- Back and crown of a robot's head, over electronics that give off about 5 W.
- Datum: middle of the face; x across, y into the head, z up; mm.
- Face surround: meets it at y 20, half width 114.5, half height 79.
- Cheek panels: outside x ±93; their rear lugs have 4.2 eyes at (±87.5, ±18), y 69 to 70.6.
- Inner carrier: posts end at (±70, ±32), y 50, for 2.9 mm screws from behind.
- Neck cover: 74 wide; the head nods on it about y 53.4, z -47. Its back has a radius of 39.5 about that axis, and its rear rim rises inside the shell to z -17.
- Underside: cut level, 160 above the floor; the middle of the face is 242.3 up, and the face leans back 12.3°.
- Removable ears: upright pegs at (±40, 66), (±75, 55), y 45; shank 3.9, barb 5.2.
- Microphones: six, 12 apart, on a 68 x 8 gasket at y 33, z 73.7, tilted 8°.
- Memory card: 11 x 1, upright, at x 17, y 23.6; its socket stands on a board tab 16 wide that ends at z 76.8.
- Power button: 12 wide at x 0, back to y 27.
- The 2.56 kg robot is lifted by its head.
- 10,000 a year.

This is the last large cover on, so it slides forward over the finished head and is held by four screws from behind. Deep wells bring their heads down to the carrier's posts. With 25 N of lift, each screw sees about 6 N.

It is PC-ABS with a 2.8 mm wall, injection moulded along y. Ear holes, card slot and microphone ports cross that pull, and one slide over the crown forms them all.

Two 4 mm pins a side enter the cheeks' eyes as the shell closes, so the cheeks' rear edges need no screws. Ribs at x ±56 reach 3.5 mm past the seam and line it up with the surround.

The crown is curved, but a gasket needs a flat. One is added inside, with a 1.2 mm port for each microphone. The ear holes are 4 mm: the soft barbs squeeze through and catch behind the wall.

The card slot is 14 x 2.4 mm, room for card and fingernail. Five slots of 44 x 2 mm at the back let warm air out.

CAD program (FreeCAD, mm):

```python
"""Head shell."""

import math
import FreeCAD as App
import Part
from FreeCAD import Vector

WALL = 2.8
RIB = 1.5
SEAM, PLAY, DRAFT = 0.3, 0.1, 0.6
LARGE_HOLE = 3.2
LARGE_WELL = 6.4
BOARD = 1.6
RIB_DEPTH, RIB_NOSE = 5, 3.5  # a seam rib reaches into the other shell
FACE = App.Placement(Vector(0, -34.2, 242.3), App.Rotation(Vector(1, 0, 0), -12.3))
HEAD_ROWS = [(0, 104.5, 70.5, 70.8), (2, 107.3, 73, 73.4), (6, 110.5, 75.8, 76), (13, 113.5, 78.2, 78.3), (20, 114.5, 79, 79.3), (30, 114.2, 78.5, 79.1), (42, 112.6, 76, 78.2),
             (56, 108.5, 71.5, 75.5), (70, 100.5, 65, 70), (84, 86, 55, 61.5), (96, 65, 41, 47), (104, 39, 24.5, 28), (107, 12, 7.5, 8.5)]
HEAD_N, HEAD_SEAM, HEAD_FLAT = (2.6, 2.8), 20, 160
FACE_COVER_T = 1.5
CHEEK_X = 93
CHEEK_PINS, CHEEK_PIN_D, CHEEK_PIN_Y = [(87.5, 18), (87.5, -18)], 4, 69  # two pins of the head shell hold a cheek's rear edge
NECK_SLOT, NECK_SLOT_BACK = 38, -45
HEAD_POSTS, HEAD_POST_Y = [(70, 32), (70, -32)], 50
HEAD_RIB_X = 56
CARD_X = 17
CARD_TAB = (8, 76.8)
MAIN_BOARD_Y = 21
BUTTON_W = 12
BUTTON_Y = 27
MICROPHONES, MIC_PORT = [-30, -18, -6, 6, 18, 30], 1.2  # each is sealed to its own port in the crown
MIC_SEAT = App.Placement(Vector(0, 33, 73.7), App.Rotation(Vector(1, 0, 0), -8) * App.Rotation(Vector(0, 1, 0), 180))  # the flat under the crown, z into the head
MIC_GASKET = (68, 8, 1)
EAR_Y = 45
EAR_PEGS = [(40, 66), (75, 55)]
EAR_SOCKET = 4
FAR = 400


def both(points):
    """The points and their mirror images across x = 0."""
    return [(side * p[0], *p[1:]) for p in points for side in (1, -1)]


def around(half):
    """A closed outline from its half on the +x side."""
    return [*half, *((-x, y) for x, y in reversed(half) if x)]


def span(middle, half):
    return (middle - half, middle + half)


def block(x=(-FAR, FAR), y=(-FAR, FAR), z=(-FAR, FAR)):
    return Part.makeBox(*(abs(b - a) for a, b in (x, y, z)), Vector(min(x), min(y), min(z)))


def rod(d, start, end):
    way = Vector(*end) - Vector(*start)
    return Part.makeCylinder(d / 2, way.Length, Vector(*start), way)


def post(d, root, tip, draft=DRAFT):
    """A drafted boss or core pin, d across at its tip."""
    way = Vector(*tip) - Vector(*root)
    return Part.makeCone(d / 2 + way.Length * math.tan(math.radians(draft)), d / 2, way.Length, Vector(*root), way)


def hull(root, tip):
    """The solid with flat faces between two outlines of as many corners."""
    sides = [(root[k - 1], root[k], tip[k], tip[k - 1]) for k in range(len(root))]
    return Part.Solid(Part.Shell([Part.Face(Part.makePolygon([*corners, corners[0]])) for corners in (root, tip, *sides)]))


def rib(x, y, z, way, draft=DRAFT):
    """A drafted rib or pocket that grows along way ("+z", "-x", ...), with the given sizes at its tip."""
    k, spans = "xyz".index(way[1]), [sorted(s) for s in (x, y, z)]
    root, tip = spans[k] if way[0] == "+" else spans[k][::-1]
    (a0, a1), (b0, b1) = (s for i, s in enumerate(spans) if i != k)

    def outline(level, more):
        return [Vector(*p[:k], level, *p[k:]) for p in ((a0 - more, b0 - more), (a1 + more, b0 - more), (a1 + more, b1 + more), (a0 - more, b1 + more))]

    return hull(outline(root, abs(tip - root) * math.tan(math.radians(draft))), outline(tip, 0))


def slot(length, width, place, depth):
    """A round-ended slot, long along the placement's x."""
    half = (length - width) / 2
    a, b = Vector(-half, -width / 2, 0), Vector(half, -width / 2, 0)
    c, d = Vector(half, width / 2, 0), Vector(-half, width / 2, 0)
    edges = [Part.LineSegment(a, b).toShape(), Part.Arc(b, Vector(length / 2, 0, 0), c).toShape(),
             Part.LineSegment(c, d).toShape(), Part.Arc(d, Vector(-length / 2, 0, 0), a).toShape()]
    return Part.Face(Part.Wire(edges)).extrude(Vector(0, 0, depth)).transformed(place.toMatrix())


def clipped(features, skin):
    """Bosses and ribs, ended inside the wall."""
    return [solid for feature in features for solid in feature.common(skin).Solids]


def faired(rows, count):
    """Rows at even steps, on curves that pass through the given ones and never overshoot them."""
    steps = [math.hypot(b[0] - a[0], max(abs(v - u) for u, v in zip(a[1:5], b[1:5]))) for a, b in zip(rows, rows[1:])]
    rates = [[(v - u) / h for u, v in zip(a, b)] for a, b, h in zip(rows, rows[1:], steps)]
    slopes = [rates[0], *([2 * p * q / (p + q) if p * q > 0 else 0 for p, q in zip(a, b)] for a, b in zip(rates, rates[1:])), rates[-1]]
    out = []
    for i in range(count):
        s, k = i * sum(steps) / (count - 1), 0
        while k < len(steps) - 1 and s > steps[k]:
            s, k = s - steps[k], k + 1
        t, h = s / steps[k], steps[k]
        out.append([(1 + 2 * t) * (1 - t) ** 2 * a + t * (1 - t) ** 2 * h * p + t * t * (3 - 2 * t) * b + t * t * (t - 1) * h * q for a, b, p, q in zip(rows[k], rows[k + 1], slopes[k], slopes[k + 1])])
    return out


def hollowed(rows, wall, first, last):
    """The rows of the room behind a wall of even thickness, from first to last."""
    fine = faired(rows, 1500)
    places = [first, *(r[0] for r in faired(rows, 40) if first + 0.2 < r[0] < last - 0.2), last]
    out = []
    for x in places:
        near = [(r, math.sqrt(wall**2 - (r[0] - x) ** 2)) for r in fine if abs(r[0] - x) < wall]
        nearest = min(fine, key=lambda r: abs(r[0] - x))
        out.append([x, *(max(r[i] + d for r, d in near) if i % 2 else min(r[i] - d for r, d in near) for i in range(1, 5)), *nearest[5:]])
    return out


def spline(points, start, end):
    """A cubic spline through points one parameter step apart, with the given end derivatives."""
    last = len(points) - 1
    weights, sums = [0.0], [start]
    for i in range(1, last):
        weight = 1 / (4 - weights[-1])
        sums.append(((points[i + 1] - points[i - 1]) * 3 - sums[-1]) * weight)
        weights.append(weight)
    slopes = [end]
    for i in range(last - 1, 0, -1):
        slopes.append(sums[i] - slopes[-1] * weights[i])
    slopes = [start, *reversed(slopes)]
    inner = [points[i] * 2 + slopes[i] * (2 / 3) - points[i + 1] + slopes[i + 1] * (1 / 3) for i in range(1, last)]
    poles = [points[0], points[0] + start * (1 / 3), *inner, points[-1] - end * (1 / 3), points[-1]]
    curve = Part.BSplineCurve()
    curve.buildFromPolesMultsKnots(poles, [4] + [1] * (last - 1) + [4], [float(k) for k in range(last + 1)], False, 3)
    return curve.toShape()


def oval(y, x0, x1, z0, z1, n_above, n_below):
    """A full oval across Y at y, widest at z = 0; n is 2 for an ellipse."""
    x, half, edges = (x0 + x1) / 2, (x1 - x0) / 2, []
    for high, power, side in ((z1, n_above, -1), (z0, n_below, 1)):
        turns = [k * math.pi / 240 for k in range(241)]
        rise = [abs(math.sin(t)) ** (2 / power) if 0 < k < 240 else 0 for k, t in enumerate(turns)]
        fine = [Vector(x + side * half * math.copysign(abs(math.cos(t)) ** (2 / power), math.cos(t)), y, high * r) for t, r in zip(turns, rise)]
        run = [0.0]
        for a, b in zip(fine, fine[1:]):
            run.append(run[-1] + (b - a).Length)
        points = [fine[0]]
        for k in range(1, 12):
            s = run[-1] * k / 12
            i = next(i for i, r in enumerate(run) if r > s) - 1
            points.append(fine[i] + (fine[i + 1] - fine[i]) * ((s - run[i]) / (run[i + 1] - run[i])))
        way = math.copysign(run[-1] / 12, high)
        edges.append(spline([*points, fine[-1]], Vector(0, 0, way), Vector(0, 0, -way)))
    return Part.Wire(edges)


def sculpted(rows, count):
    return Part.makeLoft([oval(*row) for row in faired(rows, count)], True, False, False, 8)


def head_flat(wall=0.0):
    return block(z=(0, HEAD_FLAT + wall)).transformed(FACE.inverse().toMatrix())


def head_skin(wall=0.0):
    rows = [(y, -half, half, -bottom, top, *HEAD_N) for y, half, top, bottom in HEAD_ROWS]
    rows = hollowed(rows, wall, FACE_COVER_T + wall, rows[-1][0] - wall) if wall else rows
    return sculpted(rows, 30).cut(head_flat(wall))


def neck_slot():
    return rib(span(0, NECK_SLOT), (HEAD_SEAM - 1, 115), (-100, NECK_SLOT_BACK), "+y")


def crown_holes():
    """Ear sockets, card slot and microphone ports."""
    sockets = [rod(EAR_SOCKET, (x, EAR_Y, z - 5), (x, EAR_Y, 90)) for x, z in both(EAR_PEGS)]
    card = slot(14, 2.4, App.Placement(Vector(CARD_X, MAIN_BOARD_Y + BOARD + 1, CARD_TAB[1] - 1), App.Rotation()), 10)  # passes a microSD card, 11 x 1, and a fingernail
    return [*sockets, card, *(rod(MIC_PORT, MIC_SEAT.Base + Vector(x, 0, -1), MIC_SEAT.Base + Vector(x, 0, 10)) for x in MICROPHONES)]


def card_pocket():
    """It takes the card socket's mouth up to the slot."""
    return rib(span(CARD_X, CARD_TAB[0] + SEAM), (HEAD_SEAM - 1, MAIN_BOARD_Y + BOARD + 2.6), (70, CARD_TAB[1] + 2 * PLAY), "+y")


def mic_seat():
    """The flat for the microphones' gasket; it runs out into the crown behind."""
    half, front = MIC_GASKET[0] / 2, -MIC_GASKET[1] / 2
    return hull(*([MIC_SEAT.multVec(Vector(x, y, z)) for x, y in around([(half, front), (half + 0.5, 25)])] for z in (0, -6)))


def between_cheeks():
    return rib(span(0, CHEEK_X - 1), (HEAD_SEAM + SEAM / 2, HEAD_SEAM + 88), span(0, 100), "+y", 0.55)


def button_notch():
    return rib(span(0, BUTTON_W / 2 + SEAM), (HEAD_SEAM - 1, BUTTON_Y + SEAM), (70, 90), "+y", 1)


wells = [(x, HEAD_POST_Y + WALL, z) for x, z in both(HEAD_POSTS)]
mid_wall = head_skin(WALL / 2)
shell = head_skin().common(between_cheeks())
shell = shell.cut(head_skin(WALL))
shell = shell.fuse(clipped([post(LARGE_WELL + 2 * RIB, (x, 105, z), (x, HEAD_POST_Y, z)) for x, y, z in wells], mid_wall))
for x, z in both(CHEEK_PINS):
    shell = shell.fuse(clipped([post(CHEEK_PIN_D, (x, 90, z), (x, CHEEK_PIN_Y - 0.5, z))], mid_wall))
    shell = shell.fuse(Part.makeCone(CHEEK_PIN_D / 2, CHEEK_PIN_D / 2 - 1, 2, Vector(x, CHEEK_PIN_Y - 0.5, z), Vector(0, -1, 0)))
ribs = [rib(span(x, 0.6), (HEAD_SEAM - RIB_NOSE, 100), (way * 40, way * 90), "-y") for x in (HEAD_RIB_X, -HEAD_RIB_X) for way in (1, -1)]
surround = block(y=(0, HEAD_SEAM + 1)).cut(head_skin(WALL + 2 * PLAY))
mouth = rib(span(0, 70), (10, 45), span(0, 67.6), "+y", 1)
inside = head_skin(WALL + RIB_DEPTH)
shell = shell.fuse([solid for piece in clipped(ribs, mid_wall) for solid in piece.cut(inside).cut(surround).cut(mouth).Solids])
shell = shell.cut([post(LARGE_WELL, (x, 110, z), (x, y, z)) for x, y, z in wells])
shell = shell.cut([rod(LARGE_HOLE, (x, y + 1, z), (x, y - 4, z)) for x, y, z in wells])
shell = shell.fuse(clipped([mic_seat()], mid_wall)).removeSplitter()
shell = shell.cut([neck_slot(), button_notch(), card_pocket()])
shell = shell.cut([slot(44, 2, App.Placement(Vector(0, 95, 5 * k), App.Rotation(Vector(1, 0, 0), -90)), 20) for k in range(5)])
shell = shell.cut(crown_holes())

result = shell.removeSplitter()
Part.show(result)
```
